A comb that carries a stack of fins must hang with its upper face 106 mm below the axis of a gripper's arm. The arm ends in a clamp whose flat underside, 56 mm long and 50 mm wide, lies 32 mm below that axis and has two M6 threads, 22 mm apart along the arm; the comb is 6 mm thick and has holes to match. Whatever joins them sees 120 N downward and 215 N sideways at the comb, and must not widen the arm where it passes between stacks; 1,200 a year.

The gap to fill is 106 - 32 = 74 mm. A solid block does it with the fewest pieces: two long M6 screws go up through comb and block into the clamp, and hold all three together.

I cut the block by laser from 20 mm 6061-T6 plate, so the plate's thickness is its width across the arm, well inside the clamp's 50 mm. Along the arm it is 52 mm at the top and tapers to 37 mm at the comb. Top and bottom are joint faces, and a laser leaves the edges of such thick plate rough and out of square, so I leave 1 mm on each and mill them to the 74 mm.

The two 6.6 mm holes are 74 mm deep, eleven times their diameter, and are therefore drilled from both ends.

Sideways load tries to tip the block across its 20 mm width. A clamped face starts to open at one edge when the moment reaches the clamping force times a sixth of that width, so the joint needs 215 × 74 × 6 / 20 = 4.8 kN, shared by two screws. Even at grade 8.8 an M6 screw is preloaded to about 9 kN, so the joint stays shut.

The part in build123d (millimetres):

```python
"""Hanger, from the middle of the clamp's underside, 32 mm below the arm's axis; z points up, and -y along the arm to its free end."""

import math
from collections import namedtuple
from functools import cache
from build123d import *

Metric = namedtuple("Metric", "pitch clear head key sink")
METRIC = {3: Metric(0.5, 3.4, 5.5, 2.5, 6.5), 4: Metric(0.7, 4.5, 7, 3, 8), 5: Metric(0.8, 5.5, 8.5, 4, 10),
          6: Metric(1, 6.6, 10, 5, 11), 8: Metric(1.25, 9, 13, 6, 15), 10: Metric(1.5, 11, 16, 8, 18),
          12: Metric(1.75, 13.5, 18, 10, 20), 16: Metric(2, 18, 24, 14, 26), 20: Metric(2.5, 22, 30, 17, 33)}
DRILL_POINT, HSS_POINT = 140, 118
AXES = {"X": Vector(1, 0, 0), "Y": Vector(0, 1, 0), "Z": Vector(0, 0, 1)}
WAYS = {sign + name: axis * (1 if sign == "+" else -1) for name, axis in AXES.items() for sign in "+-"}
ADD = Mode.ADD
CUT = Mode.SUBTRACT
Drilled = namedtuple("Drilled", "at way d depth tap tap_depth sink sink_depth reamed pitch point", defaults=(0, 0, 0, 0, False, 0, DRILL_POINT))


def point(axis, level, u, v):
    """The point (u, v) of the plane square to an axis: (y, z), (x, z) or (x, y)."""
    return Vector(*{"X": (level, u, v), "Y": (u, level, v), "Z": (u, v, level)}[axis[-1]])


def grid(us, vs):
    return [(u, v) for u in us for v in vs]


def clear(m, depth, way, level, spots, sunk=0):
    return [Drilled(point(way, level, *p), WAYS[way], METRIC[m].clear, depth + 0.5, sink=METRIC[m].sink if sunk else 0, sink_depth=sunk) for p in spots]


BLOCK_SCREWS = 11
HANGER_H = 74
HANGER_T = 20
HANGER = [(-26, 0), (26, 0), (17, -HANGER_H), (-20, -HANGER_H)]


def square_to(axis, level):
    return {"X": Plane.YZ.offset(level), "Y": Plane.XZ.offset(-level), "Z": Plane.XY.offset(level)}[axis[-1]]


def figure(outline):
    """A sketch from a circle (u, v, d) or from corners (u, v), each with its radius if it is rounded."""
    if not isinstance(outline, (tuple, list)):
        return outline
    if isinstance(outline, tuple):
        return Face(Wire.make_circle(outline[2] / 2, Plane((*outline[:2], 0))))
    corners = [p[:2] for p in outline]
    area = sum(a[0] * b[1] - a[1] * b[0] for a, b in zip(corners, corners[1:] + corners[:1]))
    face = Face(Wire.make_polygon(corners[::1 if area > 0 else -1]))
    for u, v, radius in (p for p in outline if len(p) > 2 and p[2]):
        face = face.fillet_2d(radius, [min(face.vertices(), key=lambda c: math.dist((c.X, c.Y), (u, v)))])
    return face


def prism(outline, axis, start, end, mode=ADD, edge=0, draft=0):
    """Extrudes an outline along an axis; edge rounds both rims, or each by its own radius."""
    plane, way = square_to(axis, start), AXES[axis[-1]] * math.copysign(1, end - start)
    if not (edge or draft):
        return extrude(plane * figure(outline), abs(end - start), dir=way, mode=mode)
    with BuildPart() as feature:
        extrude(figure(outline), abs(end - start), dir=AXES["Z"], taper=draft)
        for rim, radius in zip((0, -1), edge if isinstance(edge, tuple) else (edge, edge)):
            if radius:
                fillet(feature.faces().sort_by(Axis.Z)[rim].edges(), radius)
    solid = plane * (feature.solid() if way == plane.z_dir else feature.solid().mirror(Plane.XY))
    return solid if mode == Mode.PRIVATE else add(solid, mode=mode)


def turned(profile, axis="Z", mode=ADD):
    """Revolves a profile of (radius, place along the axis)."""
    plane = {"Z": Plane.XZ, "X": Plane.YX, "Y": Plane.XY}[axis]
    revolve(plane * figure(profile), Axis((0, 0, 0), AXES[axis]), mode=mode)


@cache
def drill_cutter(d, depth, wide, deep, angle):
    mouth = [(wide / 2, 0), (wide / 2, -deep), (d / 2, -deep)] if wide else [(d / 2, 0)]
    tip = depth + d / 2 / math.tan(math.radians((angle if depth < 100 else HSS_POINT) / 2))
    with BuildPart() as cutter:
        turned([(0, 0), *mouth, (d / 2, -depth), (0, -tip)])
    return cutter.part


def drill(*patterns):
    """Cuts holes, with their threads at the major diameter and the drill's point."""
    add([Plane(h.at, z_dir=h.way).location * drill_cutter(h.d, h.depth, h.tap or h.sink, h.tap_depth or h.sink_depth, h.point)
         for holes in patterns for h in holes], mode=CUT)


with BuildPart() as hanger:
    prism(HANGER, "X", -HANGER_T / 2, HANGER_T / 2)
    drill(clear(6, HANGER_H, "+Z", 0, grid((0,), (-BLOCK_SCREWS, BLOCK_SCREWS))))

result = hanger.part
```
